This part carries the board of a 24-port plug-in card and forms its front. 2,000 a year.

Datum: middle of the card, front of its face, underside.

- Twelve port cages, 19.5 × 25.5 mm, stand at z = 8.4, x = ±14.8, 41.6, 68.4, 95.2, 124.8 and 151.6. Their earthing fingers reach out 0.55 mm.
- The board, underside at z = 6, has M3 holes at (±178, 38), (±55, 70), (±175, 335), (0, 335), (±30, 160) and (±30, 220).
- Side guides have 1.7 mm grooves, floors 378.6 mm apart, lips 371 mm apart.
- The bay is 398 mm wide; cards repeat every 40 mm. A conductive gasket 1.8 mm high, squeezed by a third, closes and shields the gap above; the one below bears on this card's underside, within 10 mm of the face.
- Captive screws: x = ±193, z = 21.
- Ejector levers pivot at x = ±181, y = 7.5, pull with 100 N each, and pass the face beyond x = ±172.2, up to z = 3.1. They open by 52°, against 4.2 mm stop pins pressed into this part at (±166.6, 11).
- The ports need 250 mm² of vents in the face, no hole over 3 mm.

Face and tray are one blank of 1.21 mm galvanised steel, punched and folded, so ports and board holes keep their places to each other. Black powder coat follows, with the port windows masked for the fingers, and the lip's top and the front 10 mm of the underside for the gaskets, which only conduct on bare zinc.

The tray is 378 mm wide, 0.3 mm clear of each groove's floor, and its rear corners are cut back 4 mm to find the guides. The face is 397.2 mm wide and 38.8 mm high. That leaves 1.2 mm for the gasket, which sits on a lip folded back 10 mm.

Each window is 20.4 × 26.4 mm, 0.45 mm clear all round, so it presses the fingers in by 0.1 mm. The strips between windows hold eleven columns of seven 2 mm square vents, 308 mm² in all.

Notches of 27 × 4 mm in the lower corners let the levers through. Each pivot hole is countersunk below for a flush rivet; the straight part left bears 100 / (3.4 × 0.6) = 49 MPa, which mild steel takes easily.

The model, in CadQuery:

```python
"""QSFP carrier."""

import math

import cadquery as cq

T, BEND_R = 1.21, 1.2                        # 18 gauge steel throughout
BEND = T + BEND_R
STANDOFF_D, STANDOFF_H = 4.2, 6
RELIEF, LEAD_IN = 1.5, 4                     # beside a bend; chamfer on the rear corners of the tray
CARD_W = 398
CARD_H = 38.8
TRAY_IN, TRAY_L, LIP_L, END_PLAY, FACE_R = 10, 345, 10, 0.4, 2
BOARD_T = 2.4
BOARD_TOP = STANDOFF_H + BOARD_T
THUMB_IN = 6
THUMB_Z = 21
FERRULE_D = 5.6
LINE_POSTS = [(-178, 38), (-55, 70), (55, 70), (178, 38)] + [(x, 335) for x in (-175, 0, 175)]
LEVER_OPEN = 52
PIVOT_IN = 18
PIVOT_Y = 7.5
TAIL_D = 3.3
TAIL_CSK = 4.6
LEVER_NOTCH = (27, 4)                        # in the faceplate's lower corners
STOP_EDGE = -4
STOP_ARM = 13.5
PORT_H = 25.5
WINDOW_PLAY = 0.45
QSFP_OUT = 19.5
QSFP_X = sorted(s * (14.8 + 26.8 * i + 2.8 * (i > 3)) for s in (-1, 1) for i in range(6))
CHIP_Y = 190
SINK_ROW = 30

# For the sprung screws of the heat sink on the board's main chip; close beside the chip, so that the springs don't bend the board.
LINE_SINK_POSTS = [(x, CHIP_Y + y) for x in (-SINK_ROW, SINK_ROW) for y in (-SINK_ROW, SINK_ROW)]


def vent_column(x, count):
    return [(x, BOARD_TOP + 2 + (PORT_H - 4) * i / (count - 1)) for i in range(count)]


def stop_pins(width):
    """The lever's stops, turned about the pivots to where the lever is open."""
    a = math.radians(LEVER_OPEN)
    u, v = STOP_EDGE - STANDOFF_D / 2, STOP_ARM
    x = u * math.cos(a) - v * math.sin(a)
    y = u * math.sin(a) + v * math.cos(a)
    return [(s * (width / 2 - PIVOT_IN + x), PIVOT_Y + y) for s in (-1, 1)]


# Tray and faceplate in one: x = 0 is the middle, y = 0 the face, z = 0 the underside.
half, (slot, slot_h) = CARD_W / 2, LEVER_NOTCH
lip = half - TRAY_IN - 1

sheet = (
    cq.Workplane("YZ", origin=(-lip, 0, 0))
    .polyline([
        (0, 0), (TRAY_L, 0), (TRAY_L, T), (T, T),
        (T, CARD_H - T), (LIP_L, CARD_H - T), (LIP_L, CARD_H), (0, CARD_H),
    ])
    .close()
    .extrude(2 * lip)
    .edges("|X").edges(">>Y[1]").fillet(BEND_R)
    .edges("|X").edges("<Y").fillet(BEND)
)

tray = (
    cq.Workplane("XY", origin=(0, BEND, 0))
    .box(2 * (half - TRAY_IN), TRAY_L - BEND, T, centered=(True, False, False))
)

notches = (
    cq.Workplane("XY")
    .pushPoints([(s * (half - slot / 2), BEND / 2) for s in (-1, 1)])
    .rect(slot, BEND)
    .extrude(slot_h)
)

end = (
    cq.Workplane("XZ")
    .polyline([
        (lip, slot_h), (half - END_PLAY, slot_h), (half - END_PLAY, CARD_H),
        (lip + RELIEF, CARD_H), (lip + RELIEF, CARD_H - BEND - 0.7), (lip, CARD_H - BEND - 0.7),
    ])
    .close()
    .extrude(-T)
    .edges("|Y and >X and >Z").fillet(FACE_R)
)

body = (
    sheet.union(tray)
    .edges("|Z and >Y").chamfer(LEAD_IN)
    .cut(notches)
    .union(end)
    .union(end.mirror("YZ"))
)

# Standoffs and stop pins, then the countersunk lever pivots
body = (
    body.copyWorkplane(cq.Workplane("XY"))
    .pushPoints(LINE_POSTS + LINE_SINK_POSTS + stop_pins(CARD_W))
    .circle(STANDOFF_D / 2)
    .cutBlind(T)
    .copyWorkplane(cq.Workplane("YX"))
    .pushPoints([(PIVOT_Y, s * (half - PIVOT_IN)) for s in (-1, 1)])
    .cskHole(TAIL_D + 0.1, TAIL_CSK, 90, depth=T)
)

vents = [v for a, b in zip(QSFP_X, QSFP_X[1:]) for v in vent_column((a + b) / 2, 7)]

# Thumbscrews, ports and vents in the faceplate
result = (
    body.copyWorkplane(cq.Workplane("XZ"))
    .pushPoints([(s * (half - THUMB_IN), THUMB_Z) for s in (-1, 1)])
    .circle(FERRULE_D / 2)
    .cutBlind(-T)
    .copyWorkplane(cq.Workplane("XZ"))
    .pushPoints([(x, BOARD_TOP + PORT_H / 2) for x in QSFP_X])
    .rect(QSFP_OUT + 2 * WINDOW_PLAY, PORT_H + 2 * WINDOW_PLAY)
    .cutBlind(-T)
    .copyWorkplane(cq.Workplane("XZ"))
    .pushPoints(vents)
    .rect(2, 2)
    .cutBlind(-T)
)
```
